This is the front and sides of a communication module's case inside a circuit breaker, 20,000 a year, flame class V0, with 18 mm of depth free. From the left M3 fixing on the mounting face (right, up, forward), whose 8.4 wide boss stands 5 proud, it meets a second M3 at (34.6, -2.5, 0), a 3.4 locating pin at (-5, 7.6), a 6.6 half-round seat at (48.9, -18.4) and an infrared pane for a 17.5 x 12 opening at (35.7, -52.4), and it holds a board with its front face at 4.4 and a 1.5 rear cover by 2.2 x 8 thread-forming screws at (-0.6, 14.3), (26.6, 11), (2, -20) and (26.6, -42), the first beside the board. A header 22.6 wide, centred at 13 and 4.4 to 12.4 forward, opens upwards at 18.7, has its foot at 10.3 and takes 50 N downwards; two more sockets on the board, flush with the case's wall, need openings that reach 9 forward: 13 wide at (6, -31.7), facing down, and 10 wide at (50, -34), facing right. A 4 mm lead crosses the top right corner, and another runs behind the left edge of the case's narrower lower part, the leg.

The shell must locate everything and carry the plug's push, so I mould it in V0 polycarbonate with 1.8 walls and 0.5 degree of draft, open to the rear.

The left fixing is a 2 mm lug over the boss. The second is a 5.8 tube down to the mounting face, so its screw clamps solid plastic. A groove and a 6.4 round lug fit the locators.

Three 1.3 ribs stand under the header's foot and share the 50 N, about 17 N each. Pillars 5 across with 1.9 pilot holes take the screws; the three at the board end on its front face, the fourth starts 1 mm further back.

The rear rim is stepped 1.5 deep, so the cover lies flush inside a 1.4 edge. The upper lead gets a channel with its floor at 9 and a lip at 10.7, which keeps it under 15. The other gets a gutter 4 wide and 5.5 deep behind the leg's skirt. Ceilings follow the front's steps to keep the walls even. One slot in the leg's skirt needs a slide.

The part in build123d (millimetres):

```python
"""Front shell. x to the right, y up, z forward from the mounting face; the origin is the lower left corner of the rectangle round the case's outline, and the left M3 fixing is at (4, 65, 0)."""

from math import radians, tan
from build123d import *

DRAFT = 0.5
LEAN = tan(radians(DRAFT))
PLAY = 0.1
UPRIGHT = (Align.CENTER, Align.CENTER, Align.MIN)
WIDTH, HEIGHT, WALL = 54, 83, 1.8
FACE_Z, STEP_Z, PAD_Z = 13.5, 15, 16
BODY_Y, STEP_Y = 33.3, 56
LEG_X, LEG_R = 19.2, 11
SKIRT_Z, SKIRT_GAP, SKIRT_SLOT, SKIRT_SLOT_H = 5.5, (10, 15), (16.4, 32.8), 1
GUTTER_W, GUTTER_END, WEB_Z = 4, 27, 7.5  # lead gutter behind the leg's skirt, and the web that braces the skirt
SCALLOP, SCALLOP_R = (36, 87.8), 7.5
RAMP_X, RAMP_Y, RAMP_Z, RAMP_R = 29.5, 68, 9.7, (4.5, 2)
PAD_X, PAD_Y, RIB_X, RIB = 33.3, 67.8, 41.8, 1.1
CHANNEL_Y, CHANNEL_Z, CHANNEL_R, LIP_Z = 57.4, 9, 3.8, 10.7
FIXING_D = 3.2  # M3 clearance, ISO 273 fine
LUG, LUG_Z, POCKET_W, RELIEF_W = (4, 65), (5, 7), 7, 8.6  # the lug sits on a boss of the breaker, which fills the relief
BOSS, RECESS_W, RECESS_Z = (38.6, 62.5), 8.4, 13
BOSS_D = 5.8
GROOVE, GROOVE_R = (-1, 72.6), 1.8
NOTCH, NOTCH_R, NOTCH_Z = (52.9, 46.6), 3.2, 3.6
BRIDGE, BRIDGE_W, BRIDGE_H, BRIDGE_SLOT, BUTTRESS_H, BUTTRESS_Z = (47.4, 83.8), 8.8, 2.4, (7.2, 1.4), 1.2, 3
TAB, TAB_Z = [(4.3, -0.5), (4.3, 0.2), (3.8, 1.9), (2.1, 3), (0.8, 3), (-2.9, 1.9), (-3.9, 0.5), (-3.9, -0.5)], 5.4
TAB_T, BRIDGE_SLOT_DEPTH = 2.4, 1.8
WINDOW, WINDOW_W, WINDOW_H = (39.7, 12.6), 17.5, 12
FRAME_W, FRAME_EDGE, FRAME_CROWN = 3.5, 0.7, 1.4
RIM, COVER, ROOT_R = 1.4, 1.5, 0.5
BOARD_Z = 3.4
BOARD_T = 1
PARTS_Z = BOARD_Z + BOARD_T
SWITCH_PORT, COIL_PORT, PORT_Z = (10, BODY_Y), (WIDTH, 31), 9  # keyed sockets, 1.5 pitch, flush with the wall
PILLAR_D = 5
PILOT_D = 1.9
CUP_Z = 2
COUNTERBORE_D = 4.6
TAPPING_L = 8
TERMINAL = Vector(17, 83.7, 6.4)  # middle of the header's mouth, on its pins' plane
THIN = 0.6
NOSE_W = 21.1
NOSE_L = 6.8
HEADER_W = 22.6
HEADER_FRONT = 6
FLOOR = 1.6
LEAD_IN = 30
PIN_FOOT = -NOSE_L - FLOOR
CORNER = (3.4, 79.3)  # this screw stands beside the board, the others clamp it
PILOT_ENDS = {CORNER: STEP_Z - WALL, (30.6, 76): CUP_Z + TAPPING_L + THIN, (6, 45): FACE_Z - WALL, (30.6, 23): FACE_Z - WALL}
PILLARS = list(PILOT_ENDS)
SCREW_HOLES = PILLARS[1:]
CRADLES, CRADLE_PITCH, CRADLE_T, CRADLE_L, CRADLE_Z = 3, 7, 1.3, 4, 8.5
PORTS = [(Location(SWITCH_PORT, -90), 13, PORT_Z, BOARD_Z), (Location(COIL_PORT), 10, PORT_Z, BOARD_Z)]
BAY_W, BAY_Z = HEADER_W + 4 * PLAY, TERMINAL.Z + HEADER_FRONT
OPENINGS = [*PORTS, (Location((TERMINAL.X, HEIGHT), 90), BAY_W, BAY_Z + 2 * PLAY, PARTS_Z)]


def rect(x0, y0, x1, y1, mode=Mode.ADD):
    """Sketches a rectangle from corner to corner."""
    with Locations(((x0 + x1) / 2, (y0 + y1) / 2)):
        Rectangle(abs(x1 - x0), abs(y1 - y0), mode=mode)


def open_slot(at, width, run, mode=Mode.ADD):
    """Sketches a slot that is round about a point and runs out along x."""
    with Locations((at[0] + run / 2, at[1])):
        SlotCenterToCenter(abs(run), width, mode=mode)


def level(z):
    return Plane.XY.offset(z)


def across(y):
    """A sketch plane in x and z at that height, facing down."""
    return Plane.XZ.offset(-y)


def outline(inset=0):
    """The case seen from the front."""
    with BuildSketch() as s:
        rect(inset, BODY_Y + inset, WIDTH - inset, HEIGHT - inset)
        rect(LEG_X + inset, inset, WIDTH - inset, STEP_Y)
        fillet(s.vertices().sort_by_distance((LEG_X, 0, 0))[0], LEG_R - inset)
        with Locations(SCALLOP):
            Circle(SCALLOP_R + inset, mode=Mode.SUBTRACT)
    return s.sketch


def gutter(grow=0):
    """The strip along the leg's left side that lies outside the closed box."""
    with BuildSketch() as s:
        rect(LEG_X - 1, -1, GUTTER_END + grow, BODY_Y + PLAY + grow)
        with Locations((LEG_X + GUTTER_W + grow, GUTTER_W + grow)):
            RectangleRounded(WIDTH, HEIGHT, LEG_R - GUTTER_W - grow, align=Align.MIN, mode=Mode.SUBTRACT)
    return s.sketch


def room_plan(inset):
    """The closed box seen from behind, so far inside its outer faces."""
    with BuildSketch() as s:
        add(outline(inset))
        add(gutter(inset - PLAY), mode=Mode.SUBTRACT)
        open_slot(LUG, RELIEF_W + 2 * inset, -RELIEF_W, Mode.SUBTRACT)
        rect(0, LUG[1], GROOVE[0] + GROOVE_R + inset, GROOVE[1], Mode.SUBTRACT)
        for at, r in ((GROOVE, GROOVE_R), (NOTCH, NOTCH_R)):
            with Locations(at):
                Circle(r + inset, mode=Mode.SUBTRACT)
    return s.sketch


def drafted(plan, z0, z1, angle=DRAFT):
    """A plan drawn out from z0 to z1, narrowing by the draft."""
    start = Plane((0, 0, z0), z_dir=(0, 0, z1 - z0))
    with BuildPart() as p:
        with BuildSketch(level(z0)):
            add(plan)
        extrude(amount=z1 - z0)
        draft(p.faces() - p.faces().filter_by(Plane.XY), start, angle)
    return p.part


def shell_outside():
    """The shell as a solid, with all that shows from the front."""
    with BuildPart() as channel:
        with BuildSketch(level(PAD_Z)):
            rect(RIB_X + RIB, CHANNEL_Y, WIDTH - RIB, HEIGHT + 1)
        extrude(amount=CHANNEL_Z - PAD_Z, taper=DRAFT)
        fillet(channel.edges().group_by(Axis.Z)[0].sort_by(Axis.X)[0], CHANNEL_R)
    with BuildPart() as p:
        add(drafted(outline(), 0, PAD_Z))
        # Lower and upper face
        with BuildSketch(level(FACE_Z)):
            rect(0, 0, WIDTH, STEP_Y)
        with BuildSketch(level(STEP_Z)):
            rect(0, 0, PAD_X, HEIGHT)
            rect(0, PAD_Y, RIB_X, HEIGHT)
        extrude(amount=PAD_Z, mode=Mode.SUBTRACT)
        # Wire channel with its low lip and its ledge
        add(channel.part, mode=Mode.SUBTRACT)
        for x, y, z in ((WIDTH - 2 * RIB, CHANNEL_Y, LIP_Z), (RIB_X + RIB, BODY_Y, STEP_Z)):
            with BuildSketch(level(PAD_Z)):
                rect(x, y, WIDTH + 1, HEIGHT + 1)
            extrude(amount=z - PAD_Z, taper=DRAFT, mode=Mode.SUBTRACT)
        # Ramp under the scallop
        for y, z, radii in ((RAMP_Y, STEP_Z + PLAY, (PLAY, PLAY)), (HEIGHT, RAMP_Z, RAMP_R)):
            with BuildSketch(across(y)) as s:
                lean = (PAD_Z - z) * LEAN
                Polygon((RAMP_X + lean, z), (RIB_X - lean, z), (RIB_X, PAD_Z), (RAMP_X, PAD_Z), align=None)
                for x, r in zip((RAMP_X, RIB_X), radii):
                    fillet(s.vertices().sort_by_distance((x, z, 0))[0], r)
        loft(ruled=True, mode=Mode.SUBTRACT)
        # Screw pocket and walled recess
        for at, width, run, z in ((LUG, POCKET_W, -POCKET_W, LUG_Z[1]), (BOSS, RECESS_W, RECESS_W, RECESS_Z)):
            with BuildSketch(mode=Mode.PRIVATE) as s:
                open_slot(at, width, run)
            add(drafted(s.sketch, z, PAD_Z, -DRAFT), mode=Mode.SUBTRACT)
        # Half-round notch over its locating lug
        with Locations(NOTCH):
            Cone(NOTCH_R, NOTCH_R - NOTCH_Z * LEAN, NOTCH_Z, align=UPRIGHT)
        with Locations((*NOTCH, NOTCH_Z)):
            Cone(NOTCH_R, NOTCH_R + FACE_Z * LEAN, FACE_Z, align=UPRIGHT, mode=Mode.SUBTRACT)
        # Slotted bridge with its buttress and tab
        for h, z in ((BUTTRESS_H, BUTTRESS_Z), (BRIDGE_H, CHANNEL_Z)):
            with BuildSketch(level(TAB_Z)):
                rect(BRIDGE[0] - BRIDGE_W / 2, HEIGHT - RIB, BRIDGE[0] + BRIDGE_W / 2, HEIGHT + h)
            extrude(amount=z - TAB_Z, taper=DRAFT)
        with BuildSketch(level(CHANNEL_Z)), Locations(BRIDGE):
            SlotOverall(*BRIDGE_SLOT)
        extrude(amount=-BRIDGE_SLOT_DEPTH, taper=DRAFT, mode=Mode.SUBTRACT)
        with BuildSketch(level(TAB_Z)), Locations((BRIDGE[0], HEIGHT + BRIDGE_H)):
            Polygon(*TAB, align=None)
        extrude(amount=TAB_T, taper=DRAFT)
        # Crowned frame and the window's opening
        with BuildLine(level(FACE_Z)) as path:
            Polyline(*[(WINDOW[0] + i * WINDOW_W / 2, WINDOW[1] + j * WINDOW_H / 2) for i, j in ((1, 0), (1, 1), (-1, 1), (-1, -1), (1, -1))], close=True)
        with BuildSketch(Plane((WINDOW[0] + WINDOW_W / 2, WINDOW[1], FACE_Z), (1, 0, 0), (0, -1, 0))):
            with BuildLine():
                Polyline((0, FRAME_EDGE), (0, 0), (FRAME_W, 0), (FRAME_W, FRAME_EDGE))
                ThreePointArc((FRAME_W, FRAME_EDGE), (FRAME_W / 2, FRAME_CROWN), (0, FRAME_EDGE))
            make_face()
        sweep(path=path.wire(), transition=Transition.RIGHT)
        with Locations((*WINDOW, FACE_Z)):
            Box(WINDOW_W, WINDOW_H, 2 * WALL, mode=Mode.SUBTRACT)
    return p.part


def shell_hollow():
    """All that is hollowed out of the shell from behind"""
    ceiling = FACE_Z - WALL
    with BuildPart() as channel:
        with BuildSketch(level(PAD_Z)):
            rect(RIB_X + RIB - WALL, CHANNEL_Y - WALL, WIDTH, HEIGHT)
        extrude(amount=CHANNEL_Z - WALL - PAD_Z, taper=DRAFT)
    with BuildSketch() as upper:
        add(room_plan(WALL))
        rect(0, 0, WIDTH, STEP_Y + WALL, Mode.SUBTRACT)
        rect(0, 0, RELIEF_W, LUG[1], Mode.SUBTRACT)
    with BuildPart() as p:
        # The room behind the lower and the upper face
        for plan, z in ((room_plan(WALL), ceiling), (upper.sketch, STEP_Z - WALL)):
            room = drafted(plan, 0, z)
            add(room.fillet(ROOT_R, room.edges().group_by(Axis.Z)[-1]))
        # Even walls behind the recess, channel and ramp
        with BuildSketch(level(RECESS_Z - WALL)):
            open_slot(BOSS, RECESS_W + 2 * WALL, RECESS_W)
        extrude(amount=PAD_Z, mode=Mode.SUBTRACT)
        add(channel.part, mode=Mode.SUBTRACT)
        for y, z, slope in ((RAMP_Y, STEP_Z + PLAY, PLAY), (HEIGHT, RAMP_Z, RAMP_R[0] / 2)):
            with BuildSketch(across(y)):
                Polygon((RAMP_X - WALL + slope, z - WALL), (WIDTH, z - WALL), (WIDTH, STEP_Z), (RAMP_X - WALL - slope / 2, STEP_Z), align=None)
        loft(ruled=True, mode=Mode.SUBTRACT)
        # Stepped rim for the cover
        with BuildSketch():
            add(room_plan(RIM))
        extrude(amount=COVER)
        # Tube of the second fixing, and pillars for the cover's screws
        for places, d, z in (([BOSS], BOSS_D, 0), ([CORNER], PILLAR_D, BOARD_Z), (SCREW_HOLES, PILLAR_D, PARTS_Z)):
            with Locations(*[(*at, z) for at in places]):
                Cone(d / 2, d / 2 + STEP_Z * LEAN, STEP_Z, align=UPRIGHT, mode=Mode.SUBTRACT)
        for at, z in PILOT_ENDS.items():
            with BuildSketch(level(BOARD_Z)), Locations(at):
                Circle(PILOT_D / 2)
            extrude(amount=z - BOARD_Z, taper=DRAFT)
        with BuildSketch(mode=Mode.PRIVATE) as niche:
            open_slot(CORNER, COUNTERBORE_D, COUNTERBORE_D)
        add(drafted(niche.sketch, 0, BOARD_Z))
        # Ribs with a lead-in, and the header's bay in them
        with BuildSketch(level(STEP_Z)), Locations((TERMINAL.X, TERMINAL.Y + PIN_FOOT)), GridLocations(CRADLE_PITCH, 0, CRADLES, 1):
            rect(-CRADLE_T / 2, -CRADLE_L, CRADLE_T / 2, FLOOR)
        extrude(amount=CRADLE_Z - STEP_Z, taper=DRAFT, mode=Mode.SUBTRACT)
        with BuildSketch(), Locations((TERMINAL.X, TERMINAL.Y)):
            rect(-BAY_W / 2, PIN_FOOT - BAY_Z * LEAN, BAY_W / 2, -WALL)
        extrude(amount=BAY_Z, taper=DRAFT)
        with BuildSketch(level(CRADLE_Z + RIB)), Locations((TERMINAL.X, TERMINAL.Y)):
            rect(-NOSE_W / 2, PIN_FOOT, NOSE_W / 2, -NOSE_L)
        extrude(amount=-RIB, taper=-LEAD_IN)
        # Fixing holes, and the coring of the locating lug
        for at, z in ((LUG, LUG_Z[1]), (BOSS, RECESS_Z), (NOTCH, NOTCH_Z - WALL)):
            with Locations(at):
                Cone(FIXING_D / 2 + z * LEAN, FIXING_D / 2, z, align=UPRIGHT)
        # Relief behind the lug, locating groove, rebate and gutter behind the skirt
        with BuildSketch(mode=Mode.PRIVATE) as relief:
            open_slot(LUG, RELIEF_W, -LUG[0] - 1)
        with BuildSketch(mode=Mode.PRIVATE) as groove, Locations(GROOVE):
            Circle(GROOVE_R)
        with BuildSketch(mode=Mode.PRIVATE) as trough:
            add(outline(WALL))
            rect(LEG_X - 1, SKIRT_GAP[0], GUTTER_END, SKIRT_GAP[1])
            add(gutter(), mode=Mode.INTERSECT)
        for plan, z in ((relief.sketch, LUG_Z[0]), (groove.sketch, LUG_Z[0]), (gutter(), SKIRT_Z), (trough.sketch, ceiling)):
            add(drafted(plan, 0, z))
        # Web between the skirt and the leg
        with BuildSketch(level(FACE_Z)):
            rect(LEG_X, SKIRT_GAP[1], LEG_X + GUTTER_W + THIN, SKIRT_SLOT[0] - PLAY)
        extrude(amount=WEB_Z - FACE_Z, taper=DRAFT, mode=Mode.SUBTRACT)
        # Openings for the header and the two sockets
        for place, width, z, _ in OPENINGS:
            with BuildSketch(), Locations(place):
                Rectangle(3 * WALL, width)
            extrude(amount=z, taper=DRAFT)
    return p.part


with BuildPart() as p:
    add(shell_outside())
    add(shell_hollow(), mode=Mode.SUBTRACT)
    with BuildSketch(Plane.YZ.offset(LEG_X)):
        rect(SKIRT_SLOT[0], FACE_Z - WALL - SKIRT_SLOT_H, SKIRT_SLOT[1], FACE_Z - WALL)
    extrude(amount=WALL + THIN, mode=Mode.SUBTRACT)

result = p.part
```
